- Joins a servo to the bearing housing of a ball screw, and keeps the two shafts on one axis.
- Datum: the screw's shoulder, where the bearings start. Their outer rings, 47 outside and 39 inside, end at 28. The housing's 47 bore ends at its face, at 30.
- The rings must be clamped endways.
- A spacer, 28 across, and a lock nut, 32 across, hold the inner rings. They end at 38 and 49, and go in through this part.
- Housing and motor plate both have clearance holes for four M5 screws on a 60 circle.
- The coupling, up to 44 across, lies from 54 to 112. Its clamp screws, at 65 and 101, are tightened after assembly.
- The motor plate's face is at 115, with a 50.04 hole.
- Peak torque: 21.6 N m.
- 600 a year.

Everything here is round and must share an axis, so it is turned, from 6061 bar. One end has a spigot of 46.96 that enters the bearing's own seat. It is 2.8 long in a recess of 2, so with bearings of full width the flange stands 0.8 clear and the screws press the rings. Paired bearings may each be 0.25 narrow, which makes the recess up to 2.5: with a spigot of 2.2 the flange would then land first and leave the rings 0.3 loose. At 2.8, with its face at 30.8, the flange is still 0.3 clear at worst. The spigot's 40 bore keeps it off the inner rings.

The other end has a 50 pilot for the motor plate. The spigot is cut last, in soft jaws that run true to this pilot.

Between them the body is 72 outside and 46 inside, which leaves 1 round the coupling and 13 of wall for M5 threads 17 deep. Two 24 mm windows at 65 and 101 let a key in. They sit between the screw positions, so they miss the threads.

The part in FreeCAD (millimetres):

```python
"""Motor lantern. One spigot enters the bearing's seat and presses the outer rings, the other centres the motor plate: motor and screw share an axis."""

import math
import FreeCAD as App
import Part
from FreeCAD import Vector


def pair(half, middle=0):
    return (middle - half, middle + half)


def circle_of(count, radius, start=0):
    return [(radius * math.cos(math.radians(start + 360 * k / count)), radius * math.sin(math.radians(start + 360 * k / count))) for k in range(count)]


BEARING_D = 47
BEARING_W = 28
SPACER_L = 10
HOUSING = dict(seat=30, bore=40)
CAP_D = 72
CAP_SCREWS = circle_of(4, 30, 45)
CAP_THREAD = 17
LANTERN_SEAT = HOUSING["seat"] + 0.8  # its face stands clear even when the bearings are 0.5 narrow, so that the screws press the rings
LANTERN_BORE, LANTERN_PILOT, LANTERN_WINDOW, PILOT_PLAY = 46, (50, 4), 24, 0.04
MOTOR_PLATE_AT = 115
COUPLING_AT = 54
COUPLING_L = 58
COUPLING_CLAMPS = [(15.5, 5, z) for z in pair(18, COUPLING_L / 2)]
UP, DOWN = Vector(0, 0, 1), Vector(0, 0, -1)
FRONT = Vector(-1, 0, 0)


def level(points, z):
    return [Vector(x, y, z) for x, y in points]


def drill(d, depth, places, facing=UP):
    """Cylinders that go into the faces looking along facing."""
    return [Part.makeCylinder(d / 2, depth, place, -facing) for place in places]


def turned(*profile):
    """Revolves a profile of (diameter, z) corners about z."""
    corners = [Vector(d / 2, 0, z) for d, z in profile]
    half = Part.Face(Part.makePolygon(corners + corners[:1]))
    return half.revolve(Vector(0, 0, 0), Vector(0, 0, 1), 360)


LANTERN_WINDOWS = [Vector(-CAP_D / 2, 0, COUPLING_AT + z) for *_, z in COUPLING_CLAMPS]

spigot, pilot, top = BEARING_D - PILOT_PLAY, LANTERN_PILOT[0], MOTOR_PLATE_AT + LANTERN_PILOT[1]
lantern = turned((HOUSING["bore"], BEARING_W), (spigot - 0.6, BEARING_W), (spigot, BEARING_W + 0.3), (spigot, LANTERN_SEAT), (CAP_D, LANTERN_SEAT), (CAP_D, MOTOR_PLATE_AT), (pilot, MOTOR_PLATE_AT),
                 (pilot, top - 0.5), (pilot - 1, top), (LANTERN_BORE, top), (LANTERN_BORE, BEARING_W + SPACER_L), (HOUSING["bore"], BEARING_W + SPACER_L))
holes = drill(5, CAP_THREAD, level(CAP_SCREWS, LANTERN_SEAT), DOWN) + drill(5, CAP_THREAD, level(CAP_SCREWS, MOTOR_PLATE_AT))
holes += drill(LANTERN_WINDOW, CAP_D / 2, LANTERN_WINDOWS, FRONT)  # to reach the coupling's screws
lantern = lantern.cut(holes)

result = lantern
Part.show(result)
```
